- Gear case for a robot vacuum's right wheel. It is also the arm on which the wheel swings.
- Datum: (forward of the axle, above the floor); depth outboard from the plane 1 mm outside the tyre.
- Axle (0, 34): bearing 8 × 16 × 5, depth -4.5 to 0.5. Tyre 68 mm across, inboard.
- Motor inboard at (48, 39): can 24.4, boss 6, two M2.5 holes 17 apart and 3 deep, screws 5 long.
- Gears turn on 2 × 14 pins at (34.95, 42.5) and (22.85, 30), and need room to depth 13, where a cover closes the case. Largest wheel: 38 mm across, on the axle.
- Pivot: 4 mm pin at (68, 28), between walls at depths -21 and 9.
- A fixed stop meets the case's top straight above the axle, 56 mm from the floor.
- Loads: wheel 16 N; 0.95 N·m at stall, so up to 74 N on the second pin from its two meshes.
- Hair and dust around it. 30,000 a year.

Making the arm and the gear case one piece keeps the gear centres and the pivot in a single moulding. It is injection moulded in PC-ABS, which is stiff and takes knocks.

The case is a tray 13 mm deep with 2 mm floor and walls that follow the gears. Its arc over the axle has a radius of 22 mm, which brings its top to the stop at 56 mm. The bearing presses into a collar on the inboard side, against a shoulder, close to the tyre.

The gear pins stand 1.75 mm deep in the floor. That alone would not hold 74 N square, so the cover must take their other ends.

The motor sits on a 0.5 mm pad. Its screws then enter 2.5 mm of the 3 mm holes; without the pad they would bottom.

The pivot's boss is 29.2 mm long, with 0.4 mm of play at each end. Its hole is cored, then drilled to 4.1 mm so that it runs straight.

CAD program (CadQuery, mm):

```python
"""Right gear case."""

import math
import cadquery as cq

WALL = 2
DRAFT = 0.6
BLEND, RIB_BLEND = WALL / 2, 0.6  # inside corners between walls, and at the roots of ribs
SMALL_SCREW = dict(d=2.2, length=6.5, head=4.2, high=1.8, pilot=1.75, clear=2.6, boss=4.8)
LEAD_IN = 0.3
MOTOR_370 = dict(d=24.4, body=30.8, boss=6, boss_h=1.6, shaft=2, reach=8, pitch=17, thread=2.5)
MOTOR_SEAT = 0.5
GEAR_PIN = (2, 14)
SEAT_LAND = 2.7
ARM_PIN_AT = 0.7
PRESS = 0.08
PIN_PRESS = 0.02


def polar(r, angle, centre=(0, 0)):
    return centre[0] + r * math.cos(math.radians(angle)), centre[1] + r * math.sin(math.radians(angle))


def bearing_to(a, b):
    return math.degrees(math.atan2(b[1] - a[1], b[0] - a[0]))


def spacing(stage):
    """Centre distance of a gear stage (module, pinion teeth, wheel teeth, profile shift)."""
    return stage[0] * (stage[1] + stage[2]) / 2


def apex(a, to_a, b, to_b):
    """The point left of a to b at those distances from both."""
    span = math.dist(a, b)
    return polar(to_a, bearing_to(a, b) + math.degrees(math.acos((to_a ** 2 + span ** 2 - to_b ** 2) / (2 * to_a * span))), a)


TYRE_D = 68
ARM_X = 126
ARM_DEPTH = 13
AXLE, PIVOT, WHEEL_MOTOR, PIVOT_PIN = (0, TYRE_D / 2), (68, 28), (48, 39), (4, 35)
WHEEL_STAGES = [(0.5, 12, 42, 0.3), (0.6, 12, 46, 0.3), (0.8, 12, 46, 0.3)]
WHEEL_GEAR_2 = polar(spacing(WHEEL_STAGES[2]), -10, AXLE)
WHEEL_GEAR_1 = apex(WHEEL_GEAR_2, spacing(WHEEL_STAGES[1]), WHEEL_MOTOR, spacing(WHEEL_STAGES[0]))
ARM_LOBES = [(AXLE, 22), (WHEEL_GEAR_2, 17.3), (WHEEL_MOTOR, 13.5), (WHEEL_GEAR_1, 13.8)]
ARM_SCREWS = [(-23, AXLE[1]), (19.5, 50), (43, 25)]
WHEEL_BEARING = (8, 16, 5)
WHEEL_BEARING_AT = -4.5
WELL = [(103, -39), (145.5, -39), (145.5, 64.6), (137, 64.6), (137, 75.4), (103, 75.4)]


def oblong(at, length, width, angle=0):
    return cq.Workplane(origin=(at[0], at[1], 0)).transformed(rotate=(0, 0, angle)).rect(length, width)


def discs(places, d):
    return cq.Workplane().pushPoints(places).circle(d / 2)


def disc(d, at=(0, 0)):
    return discs([at], d)


def hull(lobes, grow=0):
    """Arcs and tangents round circles (centre, radius) that are listed anticlockwise."""
    pairs = list(zip(lobes, lobes[1:] + lobes[:1]))
    normals = [bearing_to(a, b) - math.degrees(math.acos((ra - rb) / math.dist(a, b))) for (a, ra), (b, rb) in pairs]
    line = cq.Workplane().moveTo(*polar(lobes[0][1] + grow, normals[-1], lobes[0][0]))
    for ((a, ra), (b, rb)), come, go in zip(pairs, normals[-1:] + normals, normals):
        middle = come + (go - come) % 360 / 2
        line = line.threePointArc(polar(ra + grow, middle, a), polar(ra + grow, go, a))
        line = line.lineTo(*polar(rb + grow, go, b))
    return line.close()


def drafted(outline, root, tip, draft=DRAFT):
    """Solids that have the outline at the level root and narrow toward the level tip."""
    prism = outline.extrude(abs(tip - root), taper=draft)
    return (prism if tip > root else prism.mirror("XY")).translate((0, 0, root))


def plate(outline, z0, z1):
    return drafted(outline, z0, z1, 0)


def slope(height, draft=DRAFT):
    return height * math.tan(math.radians(draft))


def lead_ins(places, d, mouth, way, size=LEAD_IN):
    """Chamfers at the mouths of bores; way points into them."""
    return drafted(discs(places, d + 2 * size), mouth, mouth + way * (size + 0.05), 45)


def bearing_seat(part, d, at, shoulder, mouth):
    """A bearing's seat: straight next to the shoulder, and opening from there to its mouth."""
    knee = shoulder + math.copysign(SEAT_LAND, mouth - shoulder)
    return (
        part.cut(plate(disc(d, at), shoulder, knee))
        .cut(drafted(disc(d + 0.04 + 0.05 * abs(mouth - knee), at), mouth, knee, 1.4))
        .cut(lead_ins([at], d + 0.1, mouth, math.copysign(1, shoulder - mouth)))
    )


def pilots(places, mouth, floor, screw):
    """Deep pilot holes, drafted; they have their size half way along the screw's thread."""
    return drafted(discs(places, screw["pilot"] + slope(screw["length"])), mouth, floor)


def motor_screws(motor, at, toward):
    """The two screws in a motor's face, square to the line to the gear that it drives."""
    return [polar(motor["pitch"] / 2, bearing_to(at, toward) + a, at) for a in (90, -90)]


ARM_PINS = [WHEEL_GEAR_1, WHEEL_GEAR_2]
PIVOT_BORE = PIVOT_PIN[0] + 0.1
PIVOT_ENDS = (WELL[0][0] + WALL + 0.4 - ARM_X, WELL[3][0] - WALL - 0.4 - ARM_X)

_, seat, wide = WHEEL_BEARING
knuckle = hull([(WHEEL_MOTOR, 9), (PIVOT, 4.6)])
to_motor = bearing_to(PIVOT, WHEEL_MOTOR)
room = drafted(hull(ARM_LOBES, -WALL), ARM_DEPTH, WALL).faces("<Z").edges().fillet(RIB_BLEND)

case = (
    drafted(hull(ARM_LOBES), 0, ARM_DEPTH)
    .union(drafted(knuckle, 0, WALL))
    .union(drafted(oblong(polar(9, to_motor, PIVOT), 12, 1.8, to_motor), WALL, PIVOT_ENDS[1] - 1))
)
for end in PIVOT_ENDS:
    case = case.union(drafted(disc(8.4, PIVOT), 0, end))
case = (
    case.cut(room)
    .union(drafted(discs(ARM_SCREWS, SMALL_SCREW["boss"] + 0.4), 0, ARM_DEPTH))
    .union(drafted(disc(seat + 4, AXLE), 0, WHEEL_BEARING_AT))
    .edges(cq.selectors.NearestToPointSelector((AXLE[0], AXLE[1], 0)))
    .fillet(BLEND)
)
case = bearing_seat(case, seat - PRESS, AXLE, WHEEL_BEARING_AT + wide, WHEEL_BEARING_AT)
case = (
    case.cut(drafted(disc(seat - 2.4, AXLE), WALL, 0, 3))
    .union(plate(discs(ARM_PINS, 4.6), WALL, 2.45))
    .cut(plate(discs(ARM_PINS, GEAR_PIN[0] - PIN_PRESS), ARM_PIN_AT, 3))
    .cut(lead_ins(ARM_PINS, GEAR_PIN[0], 2.45, -1))
    .union(plate(disc(MOTOR_370["d"], WHEEL_MOTOR), -MOTOR_SEAT, 0))
    .cut(plate(disc(MOTOR_370["boss"] + 0.1, WHEEL_MOTOR), -MOTOR_SEAT, WALL))
    .cut(plate(discs(motor_screws(MOTOR_370, WHEEL_MOTOR, WHEEL_GEAR_1), MOTOR_370["thread"] + 0.3), -MOTOR_SEAT, WALL))
    .cut(plate(disc(PIVOT_BORE, PIVOT), *PIVOT_ENDS))
    .cut(lead_ins([PIVOT], PIVOT_BORE, PIVOT_ENDS[0], 1, 2 * LEAD_IN))
    .cut(pilots(ARM_SCREWS, ARM_DEPTH, 1.4, SMALL_SCREW))
)

result = case
```
